A dancing robot's left hand has no motor: it is fixed to the elbow servo, moves with it, carries a 50 g prop taped to the palm 80 mm from the elbow shaft, and is leaned on when the robot gets up. From that shaft, with the arm hanging (mm), the servo's case reaches 10 up and 30 down, is 20.1 between its broad faces, which look outward and toward the body, and 40 between its end faces, front and rear, each with 2 mm screw holes 20 down, 7 either side, and 27 down in the middle. The lead plugs into the broad face next to the body, near the shaft, and the upper arm's fork swings 115 degrees each way, leaving the broad faces free from 20 down and the end faces from 15 down. At 1,000 a year, it must also bear the servo's 1.67 N m stall at the fingertips.

With no motor to house, the hand can be a single folded sheet: 1 mm 5052-H32, laser-cut. It forms a channel over the case's outer broad face and leaves the side next to the body open for the lead.

The channel's sides are 40.6 mm apart inside and screw to the case's end faces, with three screws at the rear and one in front. The back begins 22.5 mm below the shaft and the rear side at 16 mm, both clear of the swinging fork.

Four fingers are bent inward at 36 degrees, and their tips by another 42, so the palm is slightly cupped. A rounded thumb grows from each side.

The fingertips are about 111 mm from the shaft, so stall puts 1.67 / 0.111 = 15 N on them. The weakest section is the row of three 3.5 mm holes at the knuckles, 27.5 mm from the tips: 15 x 27.5 / (29.5 x 1² / 6) = 84 MPa, against a yield of 193.

CAD program (CadQuery, mm):

```python
"""Left hand. In the elbow servo's frame: the origin lies on the shaft, midway between the case's end faces; with the arm hanging, x runs down, y outward from the body and z to the front. Its back lies over the case's +y face. One screw holds its front side, and three its rear."""

import math
import cadquery as cq

SKIN = 1.0  # covers, thigh brackets and hands
RELIEF = 1.2  # slit where a flange ends inside the blank
CASE_GAP = 0.3  # between a servo's broad face and the channel that lies over it
SEAT_PLAY = 0.3  # on each side of a servo's case in its bracket; the coat leaves 0.24 for the scatter of the bends, and the screws draw the cheeks in
M2_CLEAR = 2.4
SERVO_WIDE = 20.1
SERVO_FACE = 20
HORN_PCD = 14
MOUNT = 20  # from the shaft to the middle of the case's own hole circle
FAR_HOLE = MOUNT + HORN_PCD / 2
CORNER_HOLE = 7.5
CASE_SCREWS = [(MOUNT, HORN_PCD / 2), (MOUNT, -HORN_PCD / 2), (FAR_HOLE, 0)]
HAND_TOP, HAND_KNUCKLE = 22.5, 88
HAND_CHEEK = 16  # how far the rear side reaches up the case
FINGER, FINGER_BEND, FINGERTIP, FINGERTIP_BEND, FINGER_WIDE = 24, 36, 8.5, 42, 40
SLOT_WIDE, SLOT_PITCH, SLOT_FROM, SLOT_TO = 5.5, 10, 7, 4.5
THUMB_AT, THUMB_R, THUMB_ANGLE, THUMB_ROOT = (82, -6.5), 5.3, 38, 77
HAND_FLANGE = [(HAND_TOP, -10), (38, -10), (49, 5), (63, 5)]
HAND_WINDOW = [(55, -10), (68, -10), (76, 0), (68, 10), (55, 10)]
WRIST_HOLE_AT, KNUCKLE_HOLE_AT, KNUCKLE_HOLE_PITCH, HAND_HOLE, SPARE_HOLE = 39, 83.5, 9, 3.5, 1.8


def bend(edge, width, angle):
    """A bend at the edge of a flat; edge lies on the flat's underside, with y running off the flat."""
    section = cq.Workplane("XZ").center(0, SKIN / 2).rect(width, SKIN)
    return section.revolve(angle, (0, 1.5 * SKIN), (1, 1.5 * SKIN)).val().moved(edge)


def beyond(edge, angle):
    """The place of the flange beyond a bend (y runs away from the bend)."""
    turned = cq.Location((0, 0, 0), (1, 0, 0), angle)
    return edge * cq.Location((0, 0, 2 * SKIN)) * turned * cq.Location((0, 0, -2 * SKIN))


def outline(points):
    """A polygon; the third number is that corner's own radius."""
    sketch = cq.Sketch().polygon([p[:2] for p in [*points, points[0]]])
    for x, y, r in points:
        if r:
            sketch = sketch.vertices(cq.selectors.NearestToPointSelector((x, y, 0))).fillet(r).reset()
    return sketch


CASE_SEAT = SERVO_FACE + SEAT_PLAY
CHANNEL_FACE = SERVO_WIDE / 2 + CASE_GAP + SKIN  # outside of the hand's back

half, root = CASE_SEAT - SKIN, SERVO_WIDE / 2 + CASE_GAP - SKIN
(thumb_x, thumb_y), turn, middle = THUMB_AT, math.radians(THUMB_ANGLE), (HAND_TOP + THUMB_ROOT) / 2
rim = lambda along, across: (thumb_x + along * math.sin(turn) + across * math.cos(turn), thumb_y - along * math.cos(turn) + across * math.sin(turn))
edge = [(HAND_TOP, root, 0), *[(*p, 2) for p in HAND_FLANGE], (*rim(THUMB_R, -THUMB_R), THUMB_R - 0.1), (*rim(THUMB_R, THUMB_R), THUMB_R - 0.1), (THUMB_ROOT, root - 2, 1), (THUMB_ROOT, root, 0)]
rear_edge = [(HAND_CHEEK, root, 1), (HAND_CHEEK, HAND_FLANGE[0][1], 2), *edge[2:]]
bars = [(SLOT_WIDE / 2, SLOT_PITCH - SLOT_WIDE / 2), (SLOT_PITCH + SLOT_WIDE / 2, FINGER_WIDE / 2)]
bars += [(-b, -a) for a, b in bars]

# back
back = cq.Workplane("XZ", origin=(0, CHANNEL_FACE, 0))
side_line = [(HAND_TOP, half), (THUMB_ROOT + RELIEF, half), (THUMB_ROOT + RELIEF + 2, FINGER_WIDE / 2), (HAND_KNUCKLE, FINGER_WIDE / 2)]
window = back.polyline(HAND_WINDOW).close().extrude(SKIN).edges("|Y").fillet(1)
hand = (
    cq.Workplane("XZ", origin=(0, CHANNEL_FACE, 0))
    .polyline([*side_line, *[(x, -y) for x, y in reversed(side_line)]])
    .close()
    .pushPoints([(WRIST_HOLE_AT, 0), *[(KNUCKLE_HOLE_AT, k * KNUCKLE_HOLE_PITCH) for k in (-1, 0, 1)]])
    .circle(HAND_HOLE / 2)
    .extrude(SKIN)
    .cut(window)
)

# front and rear sides
for side, points, screws, low in (
    (1, edge, [(FAR_HOLE, 0)], CASE_SEAT),
    (-1, rear_edge, CASE_SCREWS, -CASE_SEAT - SKIN),
):
    cheek = (
        outline(points)
        .push(screws)
        .circle(M2_CLEAR / 2, mode="s")
        .reset()
        .push([(FAR_HOLE, CORNER_HOLE), (FAR_HOLE, -CORNER_HOLE)])
        .circle(SPARE_HOLE / 2, mode="s")
        .reset()
    )
    side_edge = cq.Location(cq.Plane((middle, CHANNEL_FACE, side * half), (side, 0, 0), (0, -1, 0)))
    hand = hand.union(bend(side_edge, THUMB_ROOT - HAND_TOP, 90))
    hand = hand.union(cq.Workplane("XY", origin=(0, 0, low)).placeSketch(cheek).extrude(SKIN))

# fingers, drawn flat and set in place beyond their bends
slots = (
    cq.Workplane("XY")
    .pushPoints([(k * SLOT_PITCH, SLOT_FROM) for k in (-1, 0, 1)])
    .box(SLOT_WIDE, FINGER, SKIN, centered=(True, False, False))
    .edges("|Z")
    .fillet(1)
)
knuckle = cq.Location(cq.Plane((HAND_KNUCKLE, CHANNEL_FACE, 0), (0, 0, -1), (0, -1, 0)))
fingers = beyond(knuckle, FINGER_BEND)
finger_flat = cq.Workplane("XY").box(FINGER_WIDE, FINGER, SKIN, centered=(True, False, False)).cut(slots)
hand = hand.union(bend(knuckle, FINGER_WIDE, FINGER_BEND)).union(finger_flat.val().moved(fingers))

for a, b in bars:
    hand = hand.union(bend(fingers * cq.Location(((a + b) / 2, FINGER, 0)), b - a, FINGERTIP_BEND))
tips = beyond(fingers * cq.Location((0, FINGER, 0)), FINGERTIP_BEND)
tip_flat = (
    cq.Workplane("XY")
    .box(FINGER_WIDE, FINGERTIP, SKIN, centered=(True, False, False))
    .edges("|Z and >Y")
    .fillet(2)
    .cut(slots.translate((0, SLOT_TO - SLOT_FROM - FINGER, 0)))
)
hand = hand.union(tip_flat.val().moved(tips))

result = hand
```
